A small toothed belt runs inside the flat wrist of a welding robot, close to the arc. The open side of its room needs a lid that comes off when the belt is tensioned.

Places are (across, up) in mm from the bend axis:
- Opening: a 55 mm circle on the axis, joined to a slot from -24 to 19 across that reaches down to -46.
- Threads: M4 at (-20, 35) and (28, 26).
- A 19 mm round boss at (-51, -43) stands 5 mm out of the face.
- Below -56 the wrist's round head stands out of the face.
- Spatter and dust strike from outside; the wrist swings at 425°/s.
- Quantity: 400 a year.

Spatter would melt into a thin plastic lid, so I use 2 mm DC01 sheet, laser-cut and powder coated. It is flat, like the face it lies on.

The outline is a tapered plate that goes round the opening. At the axis' height it overlaps by about 7 mm on one side and 5 mm on the other. Below, it ends at -55, which covers the slot by 9 mm and stays 1 mm above the wrist's head. A shallow 21 mm arc in one edge clears the round boss by 1 mm. The upper corners are rounded to 3 mm.

Both screws are near the top, in 4.5 mm holes, so a fitter frees the lid with two M4 screws. The lower edge is held only by the sheet's stiffness; it may rattle, and that should be checked at full wrist speed.

CAD program (CadQuery, mm):

```python
"""Wrist cover."""

import cadquery as cq

CLEAR = {2.5: 2.9, 3: 3.4, 4: 4.5, 5: 5.5, 6: 6.6, 8: 9, 10: 11, 12: 13.5, 16: 18}
SHEET = 2
WRIST_COVER = [(-43, -55), (-28, 40), (-17, 47), (27, 39), (36, 28), (25, -55)]
WRIST_COVER_SCREWS = [(-20, 35), (28, 26)]
WRIST_EYE = (-51, -43)

thickness = SHEET

result = (
    cq.Workplane("XY")
    .polyline(WRIST_COVER)
    .close()
    .extrude(thickness)
    .edges("|Z and (not <Y)")
    .fillet(3)
    .faces(">Z")
    .workplane(origin=(0, 0, 0))
    .pushPoints([WRIST_EYE])
    .hole(21)
    .faces(">Z")
    .workplane(origin=(0, 0, 0))
    .pushPoints(WRIST_COVER_SCREWS)
    .hole(CLEAR[4])
)
```
